A punch press's main motor sits half inside its frame, with the belt pulley behind the rear plate. Design the support under the motor's carrier plate.

1. Datum: motor's middle x = 0, frame's middle y = 0, support face z = 0.
2. The steel front plate's inner face is at y = -225. The rear plate fills y = 225 to 265 and has an opening 440 wide, whose lower edge is cut to suit.
3. The carrier plate is 280 wide and covers y = 130 to 400. It has M12 threads at x = ±100, y = 300 and 375, screwed from below.
4. The motor must shift 50 each way along x to tension the belt, and then stay put.
5. Motor and carrier weigh about 80 kg. The belt pulls up to 2.5 kN along x.
6. A guard's floor lies 50 or more below the support face; screw heads must clear it.
7. An 11.5 mm cable running along x is tied down at x = -130, y = -40.
8. 100 a year.

One flat plate does this: 360 wide, 20 thick, from the front plate's inner face to y = 400. It passes through the rear opening, rests on its lower edge and is welded to both frame plates. Only 135 overhangs.

Four slots, 114.5 long and 14.5 wide, give the M12 screws their 100 of travel. They leave 131 of the width at y = 300. With the whole 800 N at the tip, that section sees 800 x 100 / (131 x 20² / 6) = 9 MPa. The thickness therefore serves stiffness against belt pull and shaking. Large washers bridge the slots and still lie fully on the plate at both ends of travel.

Two 7 mm holes, 22 apart, take the cable tie.

S235 welds to the frame. Outline, slots and holes are flat work, so the plate is cut and drilled with no bends or milling.

The part in build123d (millimetres):

```python
"""Motor shelf. The brief's datum lies at x = -1000, y = 0, z = 1600 here; the axes point the same way."""

import math
from typing import NamedTuple
from build123d import *

CUT = Mode.SUBTRACT
HERE = Location()
FACING = {"+Z": HERE, "-Z": Rot(180, 0, 0), "+X": Rot(0, 90, 0), "-X": Rot(0, -90, 0), "+Y": Rot(-90, 0, 0), "-Y": Rot(90, 0, 0)}


class Screws(NamedTuple):
    """A pattern of like screws. Each seat lies under a head, its z pointing out of the work."""
    kind: str
    d: int
    length: int
    seats: list


def screws(d, length, facing, points, kind="Cap screw"):
    return Screws(kind, d, length, [Pos(*p) * FACING[facing] for p in points])


def grid(xs, ys, zs):
    return [(x, y, z) for x in xs for y in ys for z in zs]


def pair(pitch, middle=0):
    return middle - pitch / 2, middle + pitch / 2


WASHER = {12: (13, 37, 3), 16: (17, 30, 3)}  # bore, diameter, thickness; 300 HV: ISO 7093 for M12, under this plate's slots, and ISO 7089 for M16, not used here
FRAME_Y, PLATE_T = 265, 40
INNER_Y = FRAME_Y - PLATE_T
WEB_T = 20
MOTOR_X = -1000
SHELF_Z = 1600
SHELF_W = 360
SHELF_END = 400
SHELF_SLOT_W = 14.5
BELT_TAKE_UP = 100
MOTOR_PLATE_SCREWS = screws(12, 35, "-Z", grid(pair(200, MOTOR_X), (300, 375), [SHELF_Z - WEB_T - WASHER[12][2]]), "Hex bolt")
TIE_HOLE_D = 7
TIE_PITCH = 22
SHELF_TIE = Pos(MOTOR_X - 130, -40, SHELF_Z)


def sketch_plane(axis, at):
    return {"X": Plane.YZ.offset(at), "Y": Plane.XZ.offset(-at), "Z": Plane.XY.offset(at)}[axis]


def push(face, axis, start, end, mode=Mode.ADD, at=HERE):
    extrude((sketch_plane(axis, start) * face).moved(at), end - start, getattr(Axis, axis).located(at).direction, mode=mode)


def corner(a, b, c):
    """Unit ways into and out of the corner b, and the angle by which the path turns left there."""
    u, v = (Vector(b[:2]) - Vector(a[:2])).normalized(), (Vector(c[:2]) - Vector(b[:2])).normalized()
    return u, v, math.atan2(u.cross(v).Z, u.dot(v))


def outline(points):
    """The face within points (u, v) or (u, v, corner radius)."""
    runs = []
    for a, b, c in zip(points[-1:] + points[:-1], points, points[1:] + points[:1]):
        p, radius = Vector(b[:2]), b[2] if len(b) > 2 else 0
        u, v, turn = corner(a, b, c)
        leg = radius * math.tan(abs(turn) / 2)
        runs.append([p - u * leg, p + (v - u).normalized() * (radius / math.cos(turn / 2) - radius), p + v * leg] if radius else [p])
    arcs = [Edge.make_three_point_arc(*run) for run in runs if len(run) == 3]
    lines = [Edge.make_line(a[-1], b[0]) for a, b in zip(runs, runs[1:] + runs[:1]) if (a[-1] - b[0]).length > 1e-6]
    return Face(Wire(arcs + lines))


def rect(u0, u1, v0, v1, radius=0):
    return [(u0, v0, radius), (u1, v0, radius), (u1, v1, radius), (u0, v1, radius)]


def prism(axis, points, start, end, mode=Mode.ADD, at=HERE):
    """Extrudes an outline along an axis. Its points are (y, z) for X, (x, z) for Y and (x, y) for Z."""
    push(outline(points), axis, start, end, mode, at)


def block(xs, ys, zs, mode=Mode.ADD, at=HERE):
    prism("Z", rect(*xs, *ys), *zs, mode, at)


def bores(places, d, start, end, mode=CUT):
    """Holes along the z of each place."""
    add([Solid.make_cylinder(d / 2, end - start, Plane.XY.offset(start)).moved(at) for at in places], mode=mode)


def tie_holes(places, depth, pitch=TIE_PITCH):
    """Two holes for a cable tie, one to each side of the bundle."""
    bores([at * Pos(0, y) for at in places for y in pair(pitch)], TIE_HOLE_D, -depth, 1)


with BuildPart() as part:
    block(pair(SHELF_W, MOTOR_X), (-INNER_Y, SHELF_END), (SHELF_Z - WEB_T, SHELF_Z))
    for seat in MOTOR_PLATE_SCREWS.seats:  # slots for tensioning the belts
        prism("Z", rect(*pair(BELT_TAKE_UP + SHELF_SLOT_W), *pair(SHELF_SLOT_W), SHELF_SLOT_W / 2), -MOTOR_PLATE_SCREWS.length, 0, CUT, seat)
    tie_holes([SHELF_TIE], WEB_T)

result = part.part
```
